Behind the right wall of a mower's engine bay run the engine's belts and clutch. Design the removable guard that closes the side and top there and still lets cooling air through.

Datum: the front of two M6 threaded points in the wall's outer face; x rearward, z up. The second is at x = 375.

- The next cover ends at x = -15. Its top is at z = 100 there, and rises forward at 59°.
- The wall's upper edge is at z = -15, with an ear up to z = 12 round each threaded point. Behind the pulley a belt shield stands across the bay, at x = 399 to 402 and up to z = -5.
- The track outside reaches up to z = -18, and the guard must come off with it in place.
- The clutch pulley's centre is at (282, -17), its largest radius is 68, and it ends 18 mm inside the wall's outer face. Another belt reaches 115 mm inside.
- Above are a silencer, from x = 7 to 204 at z = 112, and a control box, from x = 292 at z = 77. Its cable glands hang down to z = 52, from x = 379 rearward.

Hands and branches push on it. 120 a year.

Fingers and air set the slots. They are 5 mm wide, and the nearest moving part is 18 mm behind the side and about 14 below the roof. For slots up to 6 mm, ISO 13857 asks 10. They repeat every 12 mm, on side and roof.

The guard is one blank of 2 mm S235: a side with two roof panels folded inward by 130 mm, which covers the inner belt too. The roof slopes from z = 114 in front to 57 at the rear, below silencer and control box, then drops steeply behind the pulley. The folds stiffen the sheet against a push.

In front, the roof reaches 5 mm past the side, to 5 mm from the next cover's slope. The inner belt runs about 20 mm below that gap, where ISO 13857 asks 10. A roof 7 mm shorter would leave a gap of 10, which asks at least 80. The roof's edge overlaps the end of that cover by about 1 mm, so the guard comes off before the cover is lifted.

Its lower edge is at z = -17, just above the track, so it pulls straight out once two M6 screws are removed. It is laser cut, the edges are brushed while flat, and it's folded and powder coated black.

The part in CadQuery (millimetres):

```python
"""Right guard, in the mower's own coordinates: the brief's datum lies at (-7, 240, 285), and y points outward."""

import math
import cadquery as cq

CLEAR = {3: 3.4, 5: 5.5, 6: 6.6, 8: 9, 10: 11, 12: 13.5}  # clearance holes, ISO 273
TUB_Y = 240
COVER_T = 2
COVER_SCREW_Z, RIGHT_HEM_Z = 285, 268  # both lie above the track, so that the covers come off with it in place
COVER_Y = TUB_Y + COVER_T
RIGHT_GUARD = [(-18, 398), (345, 342), (400, 280)]
RIGHT_GUARD_IN, RIGHT_GUARD_SCREWS, SLOT_W, SLOT_PITCH = 112, [-7, 368], 5, 12
ROOF_REACH = 7  # takes the roof's front edge past the side's, to 5 from the next cover's slope
BEND_R = 2  # inner radius
BACK = BEND_R + COVER_T  # from a fold's sharp corner to where the flat sheet starts
INSET = 2  # keeps the flanges clear of each other at the corners


def polar(centre, radius, angle):
    return centre[0] + radius * math.cos(math.radians(angle)), centre[1] + radius * math.sin(math.radians(angle))


def bearing_of(a, b):
    """The direction from a to b, in degrees."""
    return math.degrees(math.atan2(b[1] - a[1], b[0] - a[0]))


def height_at(a, b, x):
    return a[1] + (b[1] - a[1]) * (x - a[0]) / (b[0] - a[0])


def xyz(point, y):
    return point[0], y, point[1]


def across(y):
    """The side view's sketch plane at y; it faces the left."""
    return cq.Workplane("XZ", origin=(0, y, 0))


def flange(a, b, start, bend_start, end):
    """A panel folded inward along the edge a to b, with its bend; the distances run from a along the edge."""
    way = xyz(polar((0, 0), 1, bearing_of(a, b)), 0)
    edge = cq.Workplane(cq.Plane(origin=xyz(a, COVER_Y), xDir=NY, normal=way))
    outer_mid = BACK - BACK * math.sqrt(0.5)
    inner_mid = BACK - BEND_R * math.sqrt(0.5)
    bend = (
        edge.workplane(offset=bend_start)
        .moveTo(0, BACK)
        .threePointArc((outer_mid, outer_mid), (BACK, 0))
        .lineTo(BACK, COVER_T)
        .threePointArc((inner_mid, inner_mid), (COVER_T, BACK))
        .close()
        .extrude(end - bend_start)
    )
    panel = (
        edge.workplane(offset=start)
        .moveTo(BACK, 0)
        .lineTo(COVER_Y - RIGHT_GUARD_IN, 0)
        .lineTo(COVER_Y - RIGHT_GUARD_IN, COVER_T)
        .lineTo(BACK, COVER_T)
        .close()
        .extrude(end - start)
    )
    return bend.union(panel)


NY = (0, -1, 0)

front, knee, tail = RIGHT_GUARD
roof_bearing, slope_bearing = bearing_of(front, knee), bearing_of(knee, tail)

# the side, set back from its upper edges by the bends
side_front = (front[0], front[1] - BACK / math.cos(math.radians(roof_bearing)))
side_knee = polar(
    knee,
    BACK / math.cos(math.radians((roof_bearing - slope_bearing) / 2)),
    (roof_bearing + slope_bearing) / 2 - 90,
)
side_tail = (tail[0], tail[1] - BACK / math.cos(math.radians(slope_bearing)))
guard = (
    across(COVER_Y)
    .polyline([(front[0], RIGHT_HEM_Z), side_front, side_knee, side_tail, (tail[0], RIGHT_HEM_Z)])
    .close()
    .extrude(COVER_T)
    .edges("|Y")
    .edges("<Z")
    .fillet(4)
)

# the roof and the slope behind it
roof_bend_start = BACK * math.tan(math.radians(-roof_bearing))
guard = guard.union(
    flange(front, knee, INSET - ROOF_REACH, roof_bend_start, math.dist(front, knee) - INSET)
).union(flange(knee, tail, INSET, INSET, math.dist(knee, tail) - INSET))

# screw holes and slots in the side
openings = across(COVER_Y).pushPoints([(x, COVER_SCREW_Z) for x in RIGHT_GUARD_SCREWS]).circle(CLEAR[6] / 2)
for x in range(front[0] + 22, knee[0] + 1, SLOT_PITCH):
    low, high = RIGHT_HEM_Z + 8, min(height_at(front, knee, x) - 22, 340)
    openings = openings.moveTo(x, (low + high) / 2).slot2D(high - low + SLOT_W, SLOT_W, 90)
guard = guard.cut(openings.extrude(COVER_T))

# slanted slots in the roof
roof = cq.Plane(
    origin=xyz(front, 0),
    xDir=xyz(polar((0, 0), 1, roof_bearing), 0),
    normal=xyz(polar((0, 0), 1, roof_bearing + 90), 0),
)
roof_slots = (
    cq.Workplane(roof)
    .pushPoints([(x + 10, COVER_Y - 49) for x in range(20, 330, SLOT_PITCH)])
    .slot2D(math.hypot(20, 58) + SLOT_W, SLOT_W, bearing_of((0, 0), (20, 58)))
    .extrude(-COVER_T)
)
guard = guard.cut(roof_slots)

result = guard
```
